- Carries an exoskeleton's ankle load into a plastic sole, right foot.
- Datum: the point on the footbed straight below the ankle axis, in the leg's middle plane. Sizes are forward and inward.
- The strut stands on the plate. Its M5 threads, open below, are at 11 forward and 11 back, both 7 inward, and at 0, 3 outward.
- An arch window 26 mm wide, centred 60 inward, starts 39 forward and must stay open.
- A toe cap slides on from the front, 60 mm in all. Two M4 screws from below hold it, 130 forward, 39.5 and 80.5 inward. Its grooves put the plate's outer edges at 32 and 88 inward there; its lips reach 2.3 mm in over these edges and 2.6 mm down from the footbed.
- One more M4 screw holds the heel part, 18 forward and 42 inward.
- Plate and plastic share 8 mm of height; the shoe stands on top.
- 20 N m of bending from the ankle's stop. Mud and rain. 120 a year.

The window leaves two rails to carry the 20 N m forward. Each is 15 mm wide, and at 4.76 mm thick they have 2 × 15 × 4.76² / 6 = 113 mm³ together. That gives 177 MPa, which suits 7075-T6 (503 MPa at yield) and leaves 3.2 mm of the height for plastic below.

The outline is flat, so it is laser-cut. The rails run to 165 mm forward, well past the toe cap's screws, so the cap still has a long hold when slid out. A rebate 2.5 mm wide and 3 mm deep is milled along each outer edge for its lips. These hold the cap up and down, so its screws need not.

The strut's three holes are countersunk from below, so the M5 heads sit within the plate. The M4 holes are tapped through, with 6 mm mouths at the top. Paint protects the finished plate.

The model, in CadQuery:

```python
"""Right heel plate, drawn as the left one and mirrored.

The origin is on the ankle axis, 93 above the brief's datum. x runs backward, z up and, before the mirroring, y inward.
"""

import cadquery as cq

SIDES = (-1, 1)
CLEAR = {3: 3.4, 4: 4.5, 5: 5.5, 6: 6.6}
COUNTERSUNK = 2.24
STRUT_L = 93
STRUT_SCREWS = [(-11, -7), (11, -7), (0, 3)]
FOOT_Y = 60
ARCH_WINDOW = (-72, 66, 26)  # x, length, width
HEEL_PLATE_T = 4.76
RAIL_W = 15
RAIL_TO = -165
REBATE_W = 2.5
REBATE_DEPTH = 3
REBATE_FROM = -85
REBATE_RUN_OUT = 6
TOE_SCREW_X = -130
HEEL_SCREW = (-18, 42)
DIMPLE_D = 6
HEEL_PLATE = [(-40, 32, 15), (-23, 12, 12), (-23, -15, 17), (23, -15, 17), (23, 14, 6), (4, 24, 20), (-30, 88, 25)]
RAILS = [FOOT_Y + side * (ARCH_WINDOW[2] + RAIL_W) / 2 for side in SIDES]
SOLE_SCREWS = [*[(TOE_SCREW_X, y) for y in RAILS], HEEL_SCREW]

HEEL_PLATE_Z = -STRUT_L - HEEL_PLATE_T


def heel_plate_blank():
    """Under the strut, and on beside the arch window in two rails."""
    x, length, width = ARCH_WINDOW
    corners = [c[:2] for c in HEEL_PLATE]
    corners += [(RAIL_TO, RAILS[1] + RAIL_W / 2), (RAIL_TO, RAILS[0] - RAIL_W / 2)]
    blank = cq.Workplane("XY", origin=(0, 0, HEEL_PLATE_Z)).polyline(corners).close().extrude(HEEL_PLATE_T)
    for cx, cy, radius in HEEL_PLATE:
        corner = cq.selectors.NearestToPointSelector((cx, cy, HEEL_PLATE_Z + HEEL_PLATE_T / 2))
        blank = blank.edges(corner).fillet(radius)
    window = (
        cq.Workplane("XY", origin=(RAIL_TO, FOOT_Y, HEEL_PLATE_Z - 1))
        .slot2D(2 * (x + length / 2 - RAIL_TO), width)
        .extrude(HEEL_PLATE_T + 2)
    )
    return blank.cut(window).edges("|Z and <X").fillet(RAIL_W / 3)


def rail_rebates():
    """Along the outer edge of each rail: open at its tip, and run out in an arc toward the heel."""
    return (
        cq.Workplane("XY", origin=(0, 0, -STRUT_L))
        .pushPoints([(RAIL_TO, y + side * (RAIL_W / 2 - REBATE_W + REBATE_RUN_OUT)) for side, y in zip(SIDES, RAILS)])
        .slot2D(2 * (REBATE_FROM - RAIL_TO) + 2 * REBATE_RUN_OUT, 2 * REBATE_RUN_OUT)
        .extrude(-REBATE_DEPTH)
    )


def make_left_heel_plate():
    """Let into the footbed; the strut stands on it, and it carries the strut's load across the arch."""
    top = cq.Workplane("XY", origin=(0, 0, -STRUT_L))
    underside = cq.Workplane(cq.Plane(origin=(0, 0, HEEL_PLATE_Z), xDir=(1, 0, 0), normal=(0, 0, -1)))
    return (
        heel_plate_blank()
        .cut(rail_rebates())
        .copyWorkplane(top)
        .pushPoints(SOLE_SCREWS)
        .cskHole(4, DIMPLE_D, 90)  # tapped
        .copyWorkplane(underside)
        .pushPoints(STRUT_SCREWS)
        .cskHole(CLEAR[5], COUNTERSUNK * 5, 90)
    )


result = make_left_heel_plate().mirror("XZ")
```
